This is the last turning piece of a welding robot's wrist. The torch bolts to its front, and the torch cable runs through it. Distances are back from the front face.

- Torch mount: 55 mm register, entered by 3 mm; six M4 screws on a 48 mm circle and a 4 mm dowel on the same circle.
- Front lip seal for a 60 mm shaft, at 8 to 15 mm.
- Crossed-roller bearing, 50 mm bore, at 31 to 39 mm.
- Ring gear, 48 mm bore, at 39 to 56 mm. It is pressed on from behind, drives the flange with 18 N m at the peak, and must clamp the bearing's inner ring.
- Rear lip seal for a 45 mm shaft, at 57 to 61 mm.
- At least 38 mm clear for the cable, which rubs and twists.
- 1,000 a year.

Behind the front seal the diameters step down, so bearing and gear go on from behind, and it can be one turned piece. I use tube of heat-treated 42CrMo4, because the walls are thin: 2.5 mm at the rear seal, and 1.5 mm between the M4 threads and the register.

The bore is 40 mm. The register is 54.96 mm and 4 mm long. Behind the 60 mm seal land, a 55 mm shoulder takes the bearing's inner ring, whose seat is 50.01 mm.

The gear's seat is 48.05 mm. With 0.05 mm of interference over 17 mm, and friction of 0.12, it holds more than 100 N m against 18, so no key cuts into the wall. The step before the bearing seat lies 0.3 mm forward of the ring's rear face, so the gear lands on the bearing and not on the flange.

A free lip is some 1 to 1.5 mm smaller than its shaft. A plain 0.4 mm chamfer would begin at 44.2 and 59.2 mm across, 0.2 to 0.7 mm wider than the lip, which could catch there and fold or tear. So each seal land has a taper 3 mm long, down to 43 mm at the rear end and to 57 mm at the front of the 60 mm land; both tapers end short of the seals. At the rear mouth of the bore the edges of such a chamfer would chafe the cable, so it has a polished 1 mm radius.

The part in FreeCAD (millimetres):

```python
"""Tool flange. Z runs forward along its axis from the wrist centre: the front face is at z = 100, the rear end at z = 35."""

import FreeCAD as App
import Part
from FreeCAD import Vector
import math

FLANGE_X = 100  # wrist centre to the tool flange
PITCH = {3: 0.5, 4: 0.7, 5: 0.8, 6: 1, 8: 1.25, 10: 1.5, 12: 1.75}  # ISO 261
DRILL_POINT = 140


def polar(r, angle):
    return r * math.cos(math.radians(angle)), r * math.sin(math.radians(angle))


def bolt_circle(d, count, start=0):
    return [polar(d / 2, start + 360 * k / count) for k in range(count)]


def stepped(outside, inside, edge):
    """A turned profile (diameter, z) from steps (diameter, from, to), with every outer corner chamfered."""
    ends = lambda steps: [(d, z) for d, *span in steps for z in span]
    loop = ends(outside) + ends(inside)[::-1]
    profile = []
    for k, (d, z) in enumerate(loop):
        back, on = (Vector(loop[(k + step) % len(loop)][0] / 2 - d / 2, loop[(k + step) % len(loop)][1] - z, 0) for step in (-1, 1))
        if on.cross(back).z > 0 and min(back.Length, on.Length) > 2 * edge:
            profile += [(d + 2 * edge * arm.x / arm.Length, z + edge * arm.y / arm.Length) for arm in (back, on)]
        else:
            profile.append((d, z))
    return profile


REAR_SEAL = (45, 52, 4)
FRONT_SEAL = (60, 72, 7)
WRIST_BORE = 40
TOOL_SCREWS = bolt_circle(48, 6)
TOOL_DOWEL = polar(24, 90)
FLANGE_BEARING_X = 61
CLAMP_GAP = 0.3  # the ring gear stands off the flange's step, so that it lands on the bearing's inner ring
FLANGE_STEP = FLANGE_BEARING_X + CLAMP_GAP
SEAL_LEAD = 3  # length of the taper that leads each lip seal onto its land
MOUTH_R = 1  # at the rear mouth of the bore, polished, since the cable rubs and twists there
# A step with only one level is the small end of a taper
FLANGE = stepped([(43, 35), (REAR_SEAL[0], 35 + SEAL_LEAD, 44), (48.05, 44, FLANGE_STEP), (50.01, FLANGE_STEP, 69), (55, 69, 72),
                  (FRONT_SEAL[0], 72, FLANGE_X - 4 - SEAL_LEAD), (57, FLANGE_X - 4), (54.96, FLANGE_X - 4, FLANGE_X)], [(WRIST_BORE, 35, FLANGE_X)], 0.4)
FLANGE[-2:] = [(WRIST_BORE, 35)]  # the radius takes the place of the last chamfer
# Places, diameter, depth, kind
FLANGE_CUTS = [(TOOL_SCREWS, 4, 10, "tap"), ([TOOL_DOWEL], 4, 5, "ream")]  # hollow-wrist tool pattern: register 55, six M4


def turned(profile):
    """A body of revolution through (diameter, level)."""
    points = [Vector(d / 2, 0, z) for d, z in profile]
    half = Part.Face(Part.makePolygon(points + points[:1]))
    return half.revolve(Vector(0, 0, 0), Vector(0, 0, 1), 360)


def drill_depth(d, depth, kind):
    return depth + (3 * PITCH[d] if kind == "tap" else 1.5)


def drill_size(d, kind):
    return round(d - PITCH[d], 1) if kind == "tap" else round(d - 0.2, 1)


def removed(places, d, depth, kind):
    """The metal that a machined feature takes away."""
    core, deep = drill_size(d, kind), drill_depth(d, depth, kind)
    point = core / 2 / math.tan(math.radians(DRILL_POINT / 2))
    hole = turned([(0, 0), (0, -deep - point), (core, -deep), (core, -depth), (d, -depth), (d, 0)])
    return [hole.translated(Vector(x, y, FLANGE_X)) for x, y in places]


piece = turned(FLANGE)
mouth = [e for e in piece.Edges if isinstance(e.Curve, Part.Circle)
         and abs(e.Curve.Radius - WRIST_BORE / 2) < 1e-4 and abs(e.Curve.Center.z - 35) < 1e-4]
piece = piece.makeFillet(MOUTH_R, mouth)
piece = piece.cut([cut for feature in FLANGE_CUTS for cut in removed(*feature)])

result = piece
Part.show(result)
```
